- Protects a motor's bare shaft end and its key from knocks and damp in transport; pulled off by hand and thrown away.
- Datum: shaft tip.
- Shaft: 22 mm diameter, stepping up to 25 mm at 49.5 from the tip.
- Key: 6 mm wide, from 2.5 to 42.5 from the tip, its top 13.5 from the axis.
- It must stay on when the motor is tipped or shaken, and must not scratch the ground surface.
- Lightly oiled steel, store temperatures.
- 10,000 a year, at the lowest cost.

A throw-away cover that must grip without scratching wants a soft material in one shot. TPE is moulded in a plain two-plate tool, gated in the middle of the closed end.

The bore is 21.4 mm, so it stretches 0.6 mm on the shaft. A TPE moulding of this size commonly varies by ±0.2 mm, which leaves at least 0.4 mm of stretch. A bore of 21.8 mm would stretch only 0.2 mm, and the loosest sleeves would not grip at all. A ridge on one side clears the key by 0.2 mm at its top and flanks; the sleeve grips the round shaft, not the key. At 48 mm deep it covers the whole key and stops 1.5 mm short of the step.

The wall grows from 1.1 mm at the closed end to 1.6 mm at the mouth, which gives the outside 0.6 degrees of draft. The bore stays straight, so the stretch is even along it, and the thicker wall grips harder toward the mouth. The rubbery sleeve can be blown off its core with air.

CAD program (CadQuery, mm):

```python
"""Shaft sleeve."""

from math import radians, sqrt, tan
import cadquery as cq

SHAFT_D = 22
KEY_W = 6
KEY_SEAT = 3.5
SLEEVE_WALL, SLEEVE_L, SLEEVE_DRAFT, SLEEVE_GRIP = 1.1, 48, 0.6, 0.3  # the grip, on the radius, is enough for the loosest moulding


def lean(length, angle):
    return length * tan(radians(angle))


def sleeve_outline(wall):
    """Round over the shaft, which it grips, with a ridge over the key."""
    r = SHAFT_D / 2 - SLEEVE_GRIP + wall
    x = KEY_W / 2 + 0.2 + wall
    top = SHAFT_D / 2 - 2 + KEY_W - KEY_SEAT + 2.2 + wall
    corner = 0.3 + wall
    fillet = 0.5

    # the fillet between the round and the ridge: its centre, and its end on the round
    cx = x + fillet
    cy = sqrt((r + fillet) ** 2 - cx**2)
    tx, ty = cx * r / (r + fillet), cy * r / (r + fillet)

    return (
        cq.Workplane("XY", origin=(0, 0, -SLEEVE_L))
        .moveTo(-tx, ty)
        .threePointArc((0, -r), (tx, ty))
        .tangentArcPoint((x, cy), relative=False)
        .lineTo(x, top - corner)
        .tangentArcPoint((x - corner, top), relative=False)
        .lineTo(corner - x, top)
        .tangentArcPoint((-x, top - corner), relative=False)
        .lineTo(-x, cy)
        .tangentArcPoint((-tx, ty), relative=False)
        .close()
    )


# The bore is straight: the soft sleeve is blown off its core.
room = sleeve_outline(0).extrude(SLEEVE_L)

outside = sleeve_outline(SLEEVE_WALL + lean(SLEEVE_L, SLEEVE_DRAFT)).extrude(
    SLEEVE_L + SLEEVE_WALL, taper=SLEEVE_DRAFT
)
sleeve = outside.faces(">Z").edges().chamfer(0.6).cut(room)

result = sleeve
```
